On top of a drone's arm clamps lies a deck that ties them together and carries the avionics. Measured from the centre where the arms' axes meet, x across and y aft, the clamps offer M4 threads 12.5 mm either side of each arm at radii 74 and 114, with arms every 60° from +x, and pillars offer M3 threads at (±115, 48), (±115, −92) and (±40, −148); grommets need 14 mm at (0, −135) and (0, 66) and 10 mm at (±100, 42), and the arms' signal leads drop beside a 48 x 72 mm flight controller at the centre, three on each side, at x = ±44 and y = −18, 0 and 18. The body's gasket leaves an octagon with corners (±70, −168), (±133, −100), (±133, 91) and (±51, 138), radius 20, less 4 mm all round; each arm must bear a proof load of 200 N upwards at radius 800, shared with a similar plate 50 mm below, and 100 decks are needed a year.

This deck is the upper skin of a sandwich. An arm's 141 N m at the clamps becomes 141 / 0.052 = 2.7 kN in the plane of each plate. Flat 7075-T6 sheet, 2 mm thick, carries that easily and gives the electronics a stiff base. Laser cutting makes the outline and all openings in one pass, and anodising protects it.

The edge is set in 8 mm from the body's outline. That keeps it 4 mm clear of the gasket and still leaves metal round the outer pillar screws.

Three signal leads come down on each side of the flight controller. One slot of 56 x 14 mm a side takes all three and needs one rubber edge strip against chafing, where separate holes would each need a grommet. The slots run fore and aft at x = ±44, inside the first row of clamp screws. Screw holes are 4.5 and 3.4 mm for M4 and M3.

CAD program (build123d, mm):

```python
"""Upper plate."""

import math
from build123d import *

CUT = Mode.SUBTRACT
CLEAR = {2.5: 2.9, 3: 3.4, 4: 4.5, 5: 5.5}


def sin(angle):
    return math.sin(math.radians(angle))


def cos(angle):
    return math.cos(math.radians(angle))


def pair(x, y):
    return [(x, y), (-x, y)]


ARM_ANGLES = [60 * k for k in range(6)]
NOSE, FLANK, TAIL_Y, TAIL_FACET, CORNER_R = (70, 168), (133, 100), 138, 145, 20
GNSS_HOLE = 10
PLATE_T = 2
UPPER_INSET = 8
CLAMP_R = (74, 114)
CLAMP_BOLT = 25
DECK_BOLT = 12.5
CANOPY_POSTS = pair(115, 48) + pair(115, -92)
SPACERS = CANOPY_POSTS + pair(40, -148)
LEAD_HOLE = 14
LEAD_HOLES = [(0, -135), (0, 66)]
SIGNAL_SLOTS, SIGNAL_SLOT = pair(44, 0), (56, 14)
DECK_HOLES = pair(100, 42)


def holes(points, d):
    with Locations(*points):
        Circle(d / 2, mode=CUT)


def body_plan(inset):
    (a, b), (c, d) = NOSE, FLANK
    with BuildSketch() as plan:
        half = [(a, -b), (c, -d), (c, (TAIL_FACET - c * cos(60)) / sin(60)), ((TAIL_FACET - TAIL_Y * sin(60)) / cos(60), TAIL_Y)]
        Polygon(*half, *[(-x, y) for x, y in reversed(half)], align=None)
        fillet(plan.vertices(), CORNER_R)
        if inset:
            offset(amount=-inset)
    return plan.sketch


CLAMP_BOLTS, DECK_BOLTS = [[(r * cos(a) - s * sin(a), r * sin(a) + s * cos(a)) for a in ARM_ANGLES for r in CLAMP_R for s in (side, -side)] for side in (CLAMP_BOLT, DECK_BOLT)]
DECK_PLATE_HOLES = {CLEAR[3]: SPACERS, CLEAR[4]: DECK_BOLTS, GNSS_HOLE: DECK_HOLES, LEAD_HOLE: LEAD_HOLES}

with BuildPart() as plate:
    with BuildSketch():
        add(body_plan(UPPER_INSET))
        for d, points in DECK_PLATE_HOLES.items():
            holes(points, d)
        with Locations(*SIGNAL_SLOTS):
            SlotOverall(*SIGNAL_SLOT, rotation=90, mode=CUT)
    extrude(amount=PLATE_T)

result = plate.part
```
